Grippers bolt to this part at the end of the robot. Its outer face must follow ISO 9409-1-50-4-M6: 63 mm outside, a 31.5 mm recess, four M6 on a 50 mm circle and a 6 mm dowel hole. Datum is the output face of the last reducer. That output is 38 mm across, with six M4 threads on a 22 mm circle and two 4 mm dowel holes on the same circle. Seen from the gripper and counted anticlockwise from one of the threads, the dowel holes are at 90° and 210°, and at the axis's zero the wrist's own slot for the gauge blade is at 90°. The reducer's fixed case, 63 mm across, ends 3 mm behind the datum.

The load is 200 N with its centre 80 mm ahead of the gripper face, and peak torque about the axis is 44 N m. A 3 mm gauge blade must find the zero angle from outside. Grippers are changed often, and the wrist is wiped wet. 300 a year.

Everything here is round about one axis, so it is turned from C45 bar. Steel threads stand up to frequent gripper changes, and nickel plating stands the wet wiping.

The gripper face is 15 mm ahead of the reducer. The recess is 10.5 mm deep, which hides the M4 heads and still leaves 6.5 mm free for a gripper's spigot. The floor under the heads is 4.5 mm thick.

A skirt 2 mm long fits over the 38 mm output and centres the flange. It ends 1 mm short of the fixed case.

Two 4 mm dowels take the torque: 44 / (2 × 0.011) = 2 kN each, or 160 MPa in shear, even if the screws held nothing. The load's 19 N m of tilt pulls the worst M4 by about 0.6 kN. The four M6 threads go right through, and a 3 mm slot in the rim takes the gauge blade. Gripper screws may enter the flange by 17 mm at most: at 18 mm they press on the reducer's fixed case and jam the axis.

The part in build123d (millimetres):

```python
"""Tool flange."""

from math import cos, dist, radians, sin
from typing import NamedTuple
from build123d import *

def polar(r, angle):
    return r * cos(radians(angle)), r * sin(radians(angle))


def ring(pcd, count, start=0):
    return [polar(pcd / 2, start + 360 * k / count) for k in range(count)]


def about(centre, spots):
    return [(centre[0] + u, centre[1] + v) for u, v in spots]


def top(z, x=0, y=0):
    return Plane((x, y, z), (1, 0, 0), (0, 0, 1))


class Holes(NamedTuple):
    """Like holes in one face. kind: drill, tap, ream, sink (flat floor), bore (milled) or seat (a fit). lead: chamfer at the mouth. fine: a fine thread's pitch."""

    face: Plane
    spots: list
    d: float
    depth: float
    kind: str = "drill"
    through: bool = False
    lead: float = 0
    fine: float = 0


class Slot(NamedTuple):
    """A keyway, a dowel's slot or a zero mark: round-ended, along the x of its face and about its origin."""

    face: Plane
    length: float
    width: float
    depth: float


class Flat(NamedTuple):
    """A milled face, w by h with corners r, about its plane's origin; all within stock above it is cut away. island: a diameter that is left."""

    face: Plane
    w: float
    h: float
    r: float = 0
    stock: float = 7
    island: float = 0


class Scallops(NamedTuple):
    """Screw seats d wide that open to a rim; each spot has the angle in which it opens."""

    face: Plane
    spots: list
    angles: list
    d: float
    depth: float


class Wave(NamedTuple):
    case: list
    output: float
    face: float
    shaft: float
    hollow: float = 0
    floor: float = 3  # the case's back wall


LEAD = 0.5
PITCH = {3: 0.5, 4: 0.7, 5: 0.8, 6: 1, 8: 1.25, 10: 1.5, 12: 1.75, 16: 2}
TAP_DRILL = {3: 2.5, 4: 3.3, 5: 4.2, 6: 5, 8: 6.8, 10: 8.5, 12: 10.2, 16: 14}
CLEAR = {3: 3.4, 4: 4.5, 5: 5.5, 6: 6.6, 8: 9, 10: 11, 16: 18}
ZERO_W, ZERO_DEPTH = 3, 3  # at each axis's zero, one gauge blade enters a slot in both links
WAVE_17 = Wave([(56, -12, 0), (79, 0, 16), (63, 16, 34)], 38, 37, 14)
J6_OUT_SCREWS = ring(22, 6)
J6_DOWELS = [polar(11, a) for a in (90, 210)]
OUTPUT_DOWEL = (4, 10)
TOOL_D, TOOL_T, TOOL_PCD, TOOL_RECESS = 63, 17, 50, (31.5, 10.5)  # ISO 9409-1-50-4-M6; 6.5 of the recess stays free over the screws' heads


def polygon(points, radius=0):
    with BuildSketch() as outline:
        with BuildLine():
            Polyline(*points, close=True)
        make_face()
        if radius:
            fillet(outline.vertices(), radius)
    face = outline.sketch.face()
    return face if face.normal_at().Z > 0 else -face


def oblong(u0, u1, v0, v1, radius=0):
    return polygon([(u0, v0), (u1, v0), (u1, v1), (u0, v1)], radius)


def disc(r, at=(0, 0)):
    with BuildSketch() as outline:
        with Locations(at):
            Circle(r)
    return outline.sketch.face()


def stadium(length, r, at=(0, 0), angle=0):
    with BuildSketch() as outline:
        with Locations(at):
            SlotCenterToCenter(length, 2 * r, rotation=angle)
    return outline.sketch.face()


def prism(outline, face, height, taper=0):
    """The outline, laid on a face and raised from it; its sides lean in by the taper."""
    with BuildPart() as solid:
        extrude(outline, height, dir=(0, 0, 1))
        if taper:
            draft(solid.faces().filter_by(lambda f: abs(f.normal_at().Z) < 0.5), Plane.XY, taper)
    return solid.part.moved(face.location)


def flank(steps, lead, way=1):
    """Radius against z along steps of (diameter, from, to), with a lead-in on each outside corner. way is -1 in a bore."""
    points = []
    for k, (d, z0, z1) in enumerate(steps):
        r = d / 2
        drops = [way * (d - steps[j][0]) / 2 if 0 <= j < len(steps) else d for j in (k - 1, k + 1)]
        a, b = (lead if drop > lead + 0.3 else drop if drop > lead else 0 for drop in drops)
        points += [(r - way * a, z0), (r, z0 + a)][not a:] + [(r, z1 - b), (r - way * b, z1)][: 1 + bool(b)]
    return [p for p, last in zip(points, [(-1, 0), *points]) if dist(p, last) > 0.001]


def spun(points):
    with BuildPart() as solid:
        revolve(Plane.XZ * polygon(points), Axis.Z)
    return solid.part


def turned(outside, inside=(), lead=LEAD):
    """A round piece along z, from the steps of its outside and of its bore."""
    bore = flank(inside, lead, -1) if inside else [(0, outside[0][1]), (0, outside[-1][2])]
    return spun(flank(outside, lead) + bore[::-1])


def pitch_of(holes):
    return holes.fine or PITCH[holes.d]


def tap_drill(holes):
    return holes.d - holes.fine if holes.fine else TAP_DRILL[holes.d]


def drilled_depth(holes):
    return holes.depth + (3 * pitch_of(holes) if holes.kind == "tap" and not holes.through else 0)


def hole_shape(holes):
    r, lead = holes.d / 2, holes.lead
    wall = ([(r + lead, 0), (r, -lead)] if lead else [(r, 0)]) + [(r, -holes.depth)]
    if drilled_depth(holes) > holes.depth:
        wall += [(tap_drill(holes) / 2, -holes.depth), (tap_drill(holes) / 2, -drilled_depth(holes))]
    return spun([(0, 0), *wall, (0, wall[-1][1])])


def places(face, spots, lift=0):
    return [face.location * Pos(u, v, lift) for u, v in spots]


def machine(*features):
    """Cuts flats, slots and holes from the piece that is being built."""
    flats, holes = [], []
    for f in features:
        if isinstance(f, Flat):
            outline = disc(f.r) if f.w == f.h == 2 * f.r else oblong(-f.w / 2, f.w / 2, -f.h / 2, f.h / 2, f.r)
            flats.append(prism(outline - disc(f.island / 2) if f.island else outline, f.face, f.stock))
        elif isinstance(f, Scallops):
            flats += [prism(stadium(2 * f.d, f.d / 2, about(spot, [polar(f.d, a)])[0], a), f.face.offset(-f.depth), f.depth) for spot, a in zip(f.spots, f.angles)]
        elif isinstance(f, Slot):
            holes.append(prism(stadium(f.length - f.width, f.width / 2), f.face.offset(-f.depth), f.depth + 1))
        else:
            shape = hole_shape(f)
            holes += [shape.moved(place) for place in places(f.face, f.spots)]
    for cutters in (flats, holes):
        if cutters:
            add(cutters, mode=Mode.SUBTRACT)


def tapped(face, spots, size, depth, through=False, fine=0):
    return Holes(face, spots, size, depth, "tap", through, fine=fine)


def cleared(face, spots, size, depth, series=CLEAR):
    return Holes(face, spots, series[size], depth, "drill", True)


def reamed(face, spots, d, depth, through=False):
    return Holes(face, spots, d, depth, "ream", through)


def zero_slot(face, start, end, angle=0):
    """From start to end along the x of the face, turned about its origin by the angle."""
    return Slot(Plane(face.location * Rot(0, 0, angle) * Pos((start + end) / 2, 0)), end - start, ZERO_W, ZERO_DEPTH)


def radial(r, z, angle=0):
    """A face that looks outward from a round piece."""
    return Plane((*polar(r, angle), z), (0, 0, 1), (*polar(1, angle), 0))


TOOL_FACE = TOOL_T - 2
TOOL_FLOOR = TOOL_FACE - TOOL_RECESS[1]
TOOL_STEPS = [(TOOL_D, -2, TOOL_FACE)], [(WAVE_17.output, -2, 0), (12, 0, TOOL_FLOOR), (TOOL_RECESS[0], TOOL_FLOOR, TOOL_FACE)]
TOOL_CUTS = {
    "top": [
        cleared(top(TOOL_FLOOR), J6_OUT_SCREWS, 4, TOOL_FLOOR),
        reamed(top(TOOL_FLOOR), J6_DOWELS, OUTPUT_DOWEL[0], TOOL_FLOOR, True),
        tapped(top(TOOL_FACE), ring(TOOL_PCD, 4, 45), 6, TOOL_T, True),
        reamed(top(TOOL_FACE), [polar(TOOL_PCD / 2, 90)], 6, 7),
    ],
    "side": [zero_slot(radial(TOOL_D / 2, 0, 90), -5, 4)],
}
blank = turned(*TOOL_STEPS)
cuts = TOOL_CUTS

with BuildPart() as piece:
    add(blank)
    machine(*[feature for setup in cuts.values() for feature in setup])

result = piece.part
```
